A lift-off motor drives a laboratory stirrer. This part joins the motor's shaft to a plastic drive fork, which drops over a cross pin on the stirrer shaft. Heights are in mm above that pin's centre.

The motor shaft is 7.98 mm thick, plain, and ends at 38. The motor's flange starts at 58. The fork is a tube 16.9 mm outside, from -15 to 15, with a 4.1 mm hole in one side at -7 through which it is to be driven. The pin is 16 mm long and must turn inside with the fork.

Between 32 and 52 everything passes through a fixed ring with a 26 mm bore, and the whole drive is lifted out upward through it. Torque is 0.2 N m at up to 1,250 rpm. It works in room air, above the culture vessel, and is not sterilised. 300 a year.

The sleeve spins inside a 26 mm ring, so it must be round, true and light. I turn it from aluminium 6061-T6.

It is 25 mm across, which leaves 0.5 mm all round in the ring, and 71 mm long, ending 2 mm below the motor flange. The lower edge is chamfered to find the ring when the motor is lowered.

A 17 mm bore, 30 mm deep, takes the fork up to a shoulder and clears the ends of the 16 mm pin. Above it an 8 mm bore holds 18 mm of the motor shaft.

Two M4 threads take set screws. The lower, at the fork's hole, stands in the fork's wall, about 7.5 mm from the axis, and drives it: 200 / 7.5 = 27 N on the screw. The upper grips the plain shaft, where 200 / 4 = 50 N has to be held by friction, an easy task for an M4 screw.

The part in FreeCAD (millimetres):

```python
"""Coupling sleeve. The cross pin's centre, the brief's zero height, is at z = 348."""

import FreeCAD as App
import Part
from FreeCAD import Vector

SLEEVE_Z = (333, 404)
FORK_Z = (333, 363)
SLEEVE_SCREW_Z = (341, 394)
FORK_BORE = 17
WEST = Vector(-1, 0, 0)


def turned(*profile):
    """Revolves (diameter, z) corners, closed along the axis."""
    corners = [(0, profile[0][1]), *profile, (0, profile[-1][1])]
    points = [Vector(d / 2, 0, z) for d, z in corners]
    half = Part.Face(Part.makePolygon(points + points[:1]))
    return half.revolve(Vector(0, 0, 0), Vector(0, 0, 1), 360)


def hole(at, along, d, depth, tap, tap_depth):
    """A drilled and tapped hole, as a list of cutting tools."""
    over = 1  # the tools start this far outside the sleeve
    start = at - along * over
    return [
        Part.makeCylinder(d / 2, depth + over, start, along),
        Part.makeCylinder(tap / 2, tap_depth + over, start, along),
    ]


low, high = SLEEVE_Z
sleeve = turned((23, low), (25, low + 1), (25, high - 0.5), (24, high))
sleeve = sleeve.cut(
    turned((FORK_BORE + 2, low), (FORK_BORE, low + 1), (FORK_BORE, FORK_Z[1]), (8, FORK_Z[1]), (8, high))
)
for z in SLEEVE_SCREW_Z:
    for tool in hole(Vector(12.5, 0, z), WEST, 3.3, 12.5, tap=4, tap_depth=10.5):
        sleeve = sleeve.cut(tool)

result = sleeve
Part.show(result)
```
